A cabinet's lock bolt, 25 mm high and 4.6 thick, slides 6 mm into a 19 mm plywood divider, and this part lines its entry. Take the bolt's centre as datum: the carcass front is 17.5 mm ahead, the plywood's front edge 11.5 mm ahead, and the shelf runners begin 32.5 mm behind. Behind the face is a mortise 32 × 9 mm, shared with a second bolt from the other side, whose own lining is fixed at the same height, so the two sets of 3 mm screws, 12 mm long, must pass each other. Someone tugging at the locked door presses the bolt forward with 150 N. The part has to lie flush with the divider; 400 a year.

Plywood alone would bear the pull, 150 / (25 × 6) = 1 MPa, but the mortise's edge would wear ragged under the bolt. Brass sheet, 2.28 mm thick, takes the wear of a steel bolt and doesn't rust. It is laser-cut and countersunk.

The slot is 29 × 7 mm, which gives the bolt 4 mm of play in height and 2.4 mm in depth for a door that hangs slightly off. It sits 5.5 mm ahead of the plate's middle and leaves a 4 mm web in front. Treated as a beam fixed at both ends, that web sees 150 × 29 / 12 = 363 Nmm, about 60 MPa, which half-hard brass stands easily.

The plate is 55 × 26 mm and ends 14 mm in front of the runners. One screw hole lies 6 mm ahead of the middle and the other 6 mm behind. On the opposite face the pattern is reversed, so facing screws miss each other by 12 mm.

The model, in CadQuery:

```python
"""Keeper.

The origin is the plate's middle on its visible face, 5.5 mm behind the bolt's centre;
x runs along the height, y toward the cabinet's back, z out of the divider.
SLAB_Y, SLOT_Y and KEEPER_Y are measured from the carcass front.
"""

import cadquery as cq

EASE = 1  # radius of the slot's corners
SCREW_D = 3
CLEAR = 3.2
SLAB_T = 12
LIP_GAP = 1
SLAB_Y = SLAB_T - LIP_GAP
BOLT_H, BOLT_T, BOLT_MID = 25, 4.6, 6.5
KEEPER_W, KEEPER_H, KEEPER_T, KEEPER_R, KEEPER_Y = 26, 55, 2.28, 4, 23  # stock sheet
KEEPER_HOLES = (-22, -6), (22, 6)  # staggered, so that screws from both faces pass each other
SLOT_H, SLOT_W, SLOT_Y = BOLT_H + 4, BOLT_T + 2.4, SLAB_Y + BOLT_MID

slot = (
    cq.Workplane("XY")
    .center(0, SLOT_Y - KEEPER_Y)
    .rect(SLOT_H, SLOT_W)
    .extrude(-KEEPER_T)
    .edges("|Z")
    .fillet(EASE)
)

result = (
    cq.Workplane("XY")
    .rect(KEEPER_H, KEEPER_W)
    .extrude(-KEEPER_T)
    .edges("|Z")
    .fillet(KEEPER_R)
    .cut(slot)
    .faces(">Z")
    .workplane(origin=(0, 0, 0))
    .pushPoints(KEEPER_HOLES)
    .cskHole(CLEAR, 2 * SCREW_D, 90)
)
```
